Please design the sheet that repeats through the stator of a two-phase hybrid stepper motor with 1.8° steps. All sizes are from the motor axis.

Inside runs a rotor of 25.88 mm with 50 teeth at 7.2°, their tips 0.65 mm wide; we want 0.06 mm of air round it. The bearing caps centre in the same bore with 25.995 mm spigots. Eight coils sit at 45°. Each lies between 15.5 and 17.7 mm from the axis, reaches 5.9 mm to either side of its pole's centre line and has an opening 5.8 mm wide. It needs 1.1 mm for insulation against the steel on every side. The 0.37 mm wire is wound in from the bore.

Four M3 screws pass on a 31 mm square. The body is 42 mm square. Flux alternates at up to 833 Hz. With 2 A in both phases the motor must hold 0.45 N m. The 19 mm stack must hold together before the screws go in. We need 740,000 sheets a year.

The rotor and its air gap set the bore at 26 mm, which also fits the spigots. At 740,000 a year the sheet comes from a progressive die, in 0.5 mm M400-50A; thin sheets keep eddy currents down at 833 Hz.

The coil's 5.8 mm opening, less 1.1 mm of insulation on each side, leaves a pole stem of 3.6 mm. In the same way the slots run from 14.4 to 18.8 mm. Behind the stem the flux divides, so with one phase on, each side of the yoke needs 1.8 mm to run no denser than the stem; it has 2.2 at the flats. With both phases on equally, the poles run N N S S, and every other stretch of yoke carries a whole pole's flux. The rotor's magnet is magnetised along the shaft, though, so a pole takes most of its flux in one half of the stack. Midway to the next unlike pole that flux has spread over both halves, and 3.6 / 2 = 1.8 mm is enough again. Close behind the stem it has not all spread: if none had, the yoke would need 3.6 mm, and its 2.2 mm would run at 1.6 times the stem's density. Measure the holding torque with 2 A in both phases, on a stack of wire-cut sheets, before the die is ordered. If it falls short of 0.45 N m, the stack and the rotor must grow longer, as the coils and their insulation leave the yoke no room to grow inward. Slot mouths of 1.4 mm let the wire in.

Each pole has six teeth at the rotor's pitch. The gaps, 0.98 mm wide and 0.5 deep, are nearly half-round, so the teeth widen toward their roots.

Four half-sheared pegs of 1.52 mm stand at (±18.6, ±11.2), and four 1.50 mm holes at the swapped coordinates. Turn each sheet 90° against the last and the pegs press into the holes.

CAD program (CadQuery, mm):

```python
"""Stator lamination."""

import math
import cadquery as cq

FRAME = 42
SHEET = 0.5
CAP_ROUND = 1.5
STACK_CORNER = 6.5
M2, M2_5, M3 = 2, 2.5, 3
CLEAR = {M2: 2.2, M2_5: 2.7, M3: 3.4}
HOLE_SQUARE = 31
BORE = 26
POLES, POLE_TEETH = 8, 6
ROTOR_TEETH = 50
TOOTH_PITCH = 360 / ROTOR_TEETH
TOOTH_GAP, TOOTH_DEPTH, TOOTH_ROOT = 0.98, 0.5, 0.45  # half-round gaps, so that the teeth widen toward their roots
SHOE, YOKE = 14.4, 18.8  # a pole's stem runs between these, from the axis
STEM = 3.6
SLOT_MOUTH = 1.4
DIMPLE_D, DIMPLE_H, DIMPLE_GRIP = 1.5, 0.25, 0.02
STATOR_DIMPLE = (18.6, 11.2)


def tan(degrees):
    return math.tan(math.radians(degrees))


def polar(r, degrees):
    return r * math.cos(math.radians(degrees)), r * math.sin(math.radians(degrees))


def mirrored(x, y):
    return [(x, y), (-x, y), (-x, -y), (x, -y)]


TIE_HOLES = mirrored(HOLE_SQUARE / 2, HOLE_SQUARE / 2)
STATOR_PEGS, STATOR_PEG_HOLES = mirrored(*STATOR_DIMPLE), mirrored(*STATOR_DIMPLE[::-1])
POLE_ANGLES = [360 / POLES * k for k in range(POLES)]
STATOR_GAP_ANGLES = [pole + TOOTH_PITCH * (k - POLE_TEETH / 2) for pole in POLE_ANGLES for k in range(1, POLE_TEETH)]


def slot_points():
    """The winding slot between the poles at 0 and 45 degrees."""
    side, half = STEM / 2, 180 / POLES
    flank = [(SHOE, side), (YOKE, side)]
    other = [polar(math.hypot(u, v), 2 * half - math.degrees(math.atan2(v, u))) for u, v in reversed(flank)]
    return [*flank, (YOKE, YOKE * tan(half)), *other, (SHOE, SHOE * tan(half))]


slot = cq.Workplane("XY").polyline(slot_points()).close().extrude(SHEET).val()
slots = cq.Workplane("XY").polarArray(0, 0, 360, POLES).eachpoint(lambda loc: slot.moved(loc))

gap = (
    cq.Workplane("XY")
    .rect(2 * TOOTH_DEPTH, TOOTH_GAP)
    .extrude(SHEET)
    .edges("|Z")
    .fillet(TOOTH_ROOT)
    .val()
)
gaps = (
    cq.Workplane("XY")
    .pushPoints([cq.Location((*polar(BORE / 2, a), 0), (0, 0, 1), a) for a in STATOR_GAP_ANGLES])
    .eachpoint(lambda loc: gap.moved(loc))
)

peg = (DIMPLE_D + DIMPLE_GRIP) / 2
result = (
    cq.Workplane("XY")
    .rect(FRAME, FRAME)
    .extrude(SHEET)
    .edges("|Z")
    .chamfer(STACK_CORNER)
    .edges("|Z")
    .fillet(CAP_ROUND)
    .moveTo(0, 0)
    .circle(BORE / 2)
    .cutThruAll()
    .cut(slots)
    .polarArray(SHOE, 180 / POLES, 360, POLES)
    .rect(4, SLOT_MOUTH)
    .cutThruAll()
    .cut(gaps)
    .pushPoints(TIE_HOLES)
    .circle(CLEAR[M3] / 2)
    .cutThruAll()
    .pushPoints(STATOR_PEG_HOLES)
    .circle(DIMPLE_D / 2)
    .cutThruAll()
    .pushPoints(STATOR_PEGS)
    .circle(peg)
    .extrude(SHEET + DIMPLE_H)
    .pushPoints(STATOR_PEGS)
    .circle(peg)
    .cutBlind(DIMPLE_H)
)
```
